We need 3,000 a year of the casing that closes a servo motor's frame, holds its rear bearing and houses its brake. Datum: the frame's end face, on the axis, z rearward, angles from +x, y up.

- Frame: 86 JS7 bore, 100 across flats. The motor's four M8 mounting screws, on a 115 circle from 45°, go in from behind, past the corners of frame and casing.
- Bearing: 20 × 47 × 14 from z = 2, floating, up to 2.1 kN across. A wave washer behind it needs 2 mm.
- Brake: 82 across, z = 20 to 49.6, up to 11 N m. Three M3 screws at 45°, 165° and 285° on a 73 circle; three heads, 5.5 × 3, project forward midway between them.
- Four M4 tie bolts on a 96.5 circle from 32°, heads at z = 50, up to 5 kN each when hot.
- Encoder cover at z = 50: four M3 on a 93.5 circle from 54°.
- On top: a sheet cover 60 wide inside, underside at y = 51.1, side screws M3 at z = 27, y = 45.8. Beneath it lies a 15 mm plug with slack leads.
- Leads: the winding's reach back to z = 5.7, 33 to 37 mm from the axis. Two for the plug come from the frame in a 4 mm sleeve at x = 1.9, y = 35, and two leave the brake's top at z = 40.6.

IP65, about 100 °C.

Bearing and brake need one axis and the top needs a pocket, so I cast the shape in A356 in a permanent mould, harden it to T6 and turn the seats from both sides. The tie bolts need the T6: 5 kN under a 7 mm head round a 4.5 mm hole is 221 MPa. As cast, A356 yields at about 90 MPa and the heads would sink in; T6 yields at about 200, and the metal round a head lets it bear more than that.

A 5 mm web carries the bearing's hub, whose wall is 4.5 mm. The seat is 2 mm longer than the bearing, for the wave washer. Six ribs rise from the web to z = 20 and give the brake a flat seat without a solid wall. Three of them have 6 mm holes, 3.6 deep, that swallow the projecting heads and set the brake's angle.

The brake's bore is 82 mm. At least 4 mm of wall remains between it and the screw holes outside. A spigot with an O-ring groove enters the frame.

The top has a milled pocket, 27.5 × 24, for the plug and its slack. It goes down to y = 39 and so opens into the brake's bore, where the leads come up. Round it runs a step 2.6 mm below the cover for a foam gasket, with metal lands at both ends so that the cover cannot crush the foam.

The part in CadQuery (millimetres):

```python
"""Rear housing. z = 0 is the frame's end face, as in the brief.

FRAME_AT, REAR_AT, REAR_BEARING_AT, LID_AT and LID_SCREW_AT count from the motor's mounting face, 119 ahead of it.
"""

import math
import cadquery as cq

SIDE = 100
HALF = SIDE / 2
LOBE, RELIEF_R = 31, 14  # each corner is relieved for the mounting bolts
LOBE_TOP = 45
CAST_STOCK, CAST_DRAFT = 1, 1
PITCH = {3: 0.5, 4: 0.7}
CLEAR = {3: 3.4, 4: 4.5}
BREAK = 0.5  # lead-in of seats and spigots
FRAME_AT, FRAME_L = 17, 102
BORE_D = 86
SPIGOT_D, SPIGOT_L, SPIGOT_BORE = BORE_D - 0.04, 5, 80.4
GROOVE_D = 83.6
GROOVE_W = 2
TIE_CIRCLE = 96.5
TIE_ANGLE = 32
REAR_AT, REAR_L, REAR_FLAT = FRAME_AT + FRAME_L, 50, 23
REAR_BEARING, REAR_BEARING_AT, WAVE_H = (20, 47, 14), REAR_AT + 2, 2  # 6204
WEB_FROM, WEB_TO, BOSS_D, HUB_OUT_D, HUB_WAY_D = 6, 11, 11, 56, 38
BRAKE_SEAT = 20
WEB_HOLE_AT = (1.9, 35)
HEAD_HOLE, HEAD_HOLE_L = 6, 3.6  # the heads of the spacers' screws drop into these and clock the brake
CHANNEL_FROM, CHANNEL_L, CHANNEL_W, CHANNEL_DEPTH, CHANNEL_R = 15.5, 27.5, 24, 11, 3.5  # holds the brake's plug and the slack of its leads
LEAD_NOTCH_W, LEAD_NOTCH_Y, LEAD_NOTCH_L = 6, 41.5, 7.5  # lets the leads pass as the brake slides in
LID_SEAT_H, LID_SEAT_W = 1.1, 57  # the wiring cover lies on metal ahead of its gasket and behind it
FOAM_FROM = 8
FOAM_L = 40
FOAM_SET = 2.6
CHEEK, CHEEK_FOOT, SIDE_SCREW_Y = 29.95, 42, 45.8
CHANNEL_MIDDLE, FOAM_MIDDLE, STEP_L = CHANNEL_FROM + CHANNEL_L / 2, FOAM_FROM + FOAM_L / 2, FOAM_L + 1
LID_Y = HALF + LID_SEAT_H
BRAKE_D = 82
BRAKE_CIRCLE = 73
SPACER_ANGLES = (105, 225, 345)
BRAKE_SCREW_ANGLES = (45, 165, 285)
BRAKE_LEAD_HOLE = 4
COLUMN_CIRCLE = 93.5
COLUMN_ANGLE = 54
LID_AT = 124.5
LID_SCREW_AT = 146


def polar(r, angle):
    return r * math.cos(math.radians(angle)), r * math.sin(math.radians(angle))


def on_circle(d, angles):
    return [polar(d / 2, a) for a in angles]


def lean(length, degrees=CAST_DRAFT):
    return length * math.tan(math.radians(degrees))


def broken(points):
    """Corners (diameter, z) of a turned outline; a third number is that corner's chamfer."""
    out = []
    for k, (d, z, *size) in enumerate(points):
        for other in (points[k - 1], points[(k + 1) % len(points)]) if size else ():
            share = size[0] / math.hypot((other[0] - d) / 2, other[1] - z)
            out.append((d + (other[0] - d) * share, z + (other[1] - z) * share))
        out += [] if size else [(d, z)]
    return out


def turned(points):
    section = [(d / 2, z) for d, z in broken(points)]
    return cq.Workplane("XZ").polyline(section).close().revolve(360, (0, 0, 0), (0, 1, 0))


def tapped(d, depth):
    """A blind tapped hole, going down from z = 0."""
    core, drilled = d - PITCH[d], depth + 1.6 * PITCH[d]
    return turned([(0, 0), (d, 0), (d, -depth), (core, -depth), (core, -drilled), (0, -drilled - lean(core / 2, 20))]).val()


def tapped_at(spots, z, d, depth):
    hole = tapped(d, depth)
    return cq.Workplane("XY", origin=(0, 0, z)).pushPoints(spots).eachpoint(lambda loc: hole.moved(loc), True)


def housing_outline(z, flat, inset, top):
    """The section of the end housings: four flats and four relieved corners; top squares the upper side at that height."""
    side, lobe, tip = HALF - inset, LOBE - inset, LOBE_TOP - inset
    relief = tip - RELIEF_R * math.sqrt(0.5)
    outline = cq.Workplane("XY", origin=(0, 0, z)).moveTo(tip, -lobe)
    for c, s in ((1, 0), (0, 1), (-1, 0), (0, -1)):
        face = [(top - inset, -lobe), (top - inset, lobe)] if s == 1 else [(side, -flat), (side, flat)]
        points = [(x * c - y * s, x * s + y * c) for x, y in [*face, (tip, lobe), (relief, relief), (lobe, tip)]]
        for point in points[:3]:
            outline = outline.lineTo(*point)
        outline = outline.threePointArc(points[3], points[4])
    return outline.close().val()


TIE_SPOTS = on_circle(TIE_CIRCLE, range(TIE_ANGLE, 360, 90))
COLUMN_SPOTS = on_circle(COLUMN_CIRCLE, range(COLUMN_ANGLE, 360, 90))


def spigot(face, way):
    """The turned spigot that stands on a housing's face and enters the frame."""
    return [(SPIGOT_BORE - 4, face + way * SPIGOT_L), (SPIGOT_D, face + way * SPIGOT_L, BREAK), (SPIGOT_D, face), (SIDE + 24, face)]


def spigot_cut(face, way):
    beyond, groove = face + way * (SPIGOT_L + 2), [face + way * (SPIGOT_L + s * GROOVE_W) / 2 for s in (1, -1)]
    end, edge, *foot = spigot(face, way)
    return turned([end, edge, (SPIGOT_D, groove[0]), (GROOVE_D, groove[0]), (GROOVE_D, groove[1]), (SPIGOT_D, groove[1]), *foot, (foot[-1][0], beyond), (end[0], beyond)])


HUB_FRONT = REAR_BEARING_AT - REAR_AT
HUB_FLOOR = HUB_FRONT + REAR_BEARING[2] + WAVE_H
REAR_BEARING_SEAT = [(HUB_OUT_D + 2, HUB_FRONT), (REAR_BEARING[1], HUB_FRONT, BREAK), (REAR_BEARING[1], HUB_FLOOR), (HUB_WAY_D, HUB_FLOOR), (HUB_WAY_D, BRAKE_SEAT + 2)]
BRAKE_BORE = [(BRAKE_D + 4, REAR_L), (BRAKE_D, REAR_L, BREAK), (BRAKE_D, BRAKE_SEAT), (HUB_WAY_D - 2, BRAKE_SEAT)]
COLUMN_THREAD, SIDE_THREAD, BRAKE_THREAD = 6.5, 6, 7


def rear_front_core():
    """The room that the front half of the die leaves: inside the spigot, round the hub and in the bearing seat."""
    s, seat = CAST_STOCK, REAR_BEARING[1] - 2 * CAST_STOCK
    return turned([(0, -SPIGOT_L - s), (SPIGOT_BORE + 0.2, -SPIGOT_L - s), (SPIGOT_BORE - 0.5, WEB_FROM, 0.8), (HUB_OUT_D + 0.4, WEB_FROM, 0.8), (HUB_OUT_D, HUB_FRONT - s),
                   (seat, HUB_FRONT - s), (seat - 1, HUB_FLOOR - s, 1), (HUB_WAY_D - 2 * s, HUB_FLOOR - s), (HUB_WAY_D - 2.4 * s, BRAKE_SEAT + s), (0, BRAKE_SEAT + s)])


def rear_casting():
    s, back = CAST_STOCK, REAR_L + CAST_STOCK
    room = BRAKE_D - 2 * s
    body = cq.Solid.makeLoft(
        [housing_outline(-s, REAR_FLAT, lean(back + s), LID_Y + 2 * s), housing_outline(back, REAR_FLAT, 0, LID_Y + 2 * s)], True
    )
    ribs = (
        cq.Workplane("XY", origin=(0, 0, WEB_TO - 1))
        .polarArray(BRAKE_CIRCLE / 2 - 2, BRAKE_SCREW_ANGLES[0], 360, 6)
        .rect(16, BOSS_D)  # six ribs carry the brake
        .extrude(BRAKE_SEAT + s - WEB_TO + 1, taper=2)
    )
    return (
        cq.Workplane(obj=body)
        .union(turned([(0, -s - SPIGOT_L), (BORE_D + 2 * s, -s - SPIGOT_L), (BORE_D + 2.4 * s, -s), (0, -s)]))
        .cut(turned([(0, back), (room, back), (room - 2 * lean(back - WEB_TO), WEB_TO, 1.5), (HUB_OUT_D + 0.6, WEB_TO, 1.5), (HUB_OUT_D, BRAKE_SEAT + s), (0, BRAKE_SEAT + s)]))
        .union(ribs)
        .cut(rear_front_core())
    )


behind = REAR_L + 2
housing = (
    rear_casting()
    .cut(spigot_cut(0, -1))
    .cut(turned([*REAR_BEARING_SEAT, (0, BRAKE_SEAT + 2), (0, 0), (HUB_OUT_D + 2, 0)]))
    .cut(turned([(SIDE + 24, behind), (SIDE + 24, REAR_L), *BRAKE_BORE[1:], (BRAKE_BORE[-1][0], behind)]))
)

# The top is milled for the wiring cover: two cheeks, a raised seat, and across the seat a step for the foam.
for spots, width, height in (
    ([(0, LID_Y + 2)], SIDE, 4),
    ([(way * (LID_SEAT_W + 5) / 2, HALF + 2) for way in (1, -1)], 5, 4),
    ([(way * (CHEEK + 2.5), CHEEK_FOOT + 5) for way in (1, -1)], 5, 10),
):
    housing = housing.cut(cq.Workplane("XY", origin=(0, 0, -1)).pushPoints(spots).rect(width, height).extrude(behind))
top = cq.Plane(origin=(0, LID_Y, 0), xDir=(0, 0, 1), normal=(0, 1, 0))
housing = (
    housing
    .cut(cq.Workplane(top).rect(2 * (LID_AT - REAR_AT), SIDE).extrude(-LID_SEAT_H))
    .cut(cq.Workplane(top).moveTo(FOAM_MIDDLE, 0).rect(STEP_L, SIDE).extrude(-FOAM_SET))
    .cut(
        cq.Workplane(top)
        .moveTo(CHANNEL_MIDDLE, 0)
        .rect(CHANNEL_L, CHANNEL_W)
        .extrude(-LID_SEAT_H - CHANNEL_DEPTH)
        .edges("|Y")
        .fillet(CHANNEL_R)
    )
    .cut(
        cq.Workplane("XY", origin=(0, LEAD_NOTCH_Y - 4, REAR_L))
        .slot2D(2 * 4 + LEAD_NOTCH_W, LEAD_NOTCH_W, 90)
        .extrude(-LEAD_NOTCH_L)
    )
)

housing = (
    housing
    .cut(cq.Workplane("XY").pushPoints(TIE_SPOTS).circle(CLEAR[4] / 2).extrude(behind, both=True))
    .cut(tapped_at(on_circle(BRAKE_CIRCLE, BRAKE_SCREW_ANGLES), BRAKE_SEAT, 3, BRAKE_THREAD))
    .cut(
        cq.Workplane("XY", origin=(0, 0, BRAKE_SEAT))
        .pushPoints(on_circle(BRAKE_CIRCLE, SPACER_ANGLES))
        .circle(HEAD_HOLE / 2)
        .extrude(-HEAD_HOLE_L)
    )
    .cut(cq.Workplane("XY").pushPoints([WEB_HOLE_AT]).circle(BRAKE_LEAD_HOLE / 2).extrude(behind, both=True))
    .cut(tapped_at(COLUMN_SPOTS, REAR_L, 3, COLUMN_THREAD))
)
for way in (1, -1):
    cheek = cq.Plane(origin=(way * CHEEK, SIDE_SCREW_Y, LID_SCREW_AT - REAR_AT), xDir=(0, 1, 0), normal=(way, 0, 0))
    housing = housing.cut(cq.Workplane(obj=tapped(3, SIDE_THREAD).moved(cheek.location)))

result = housing
```
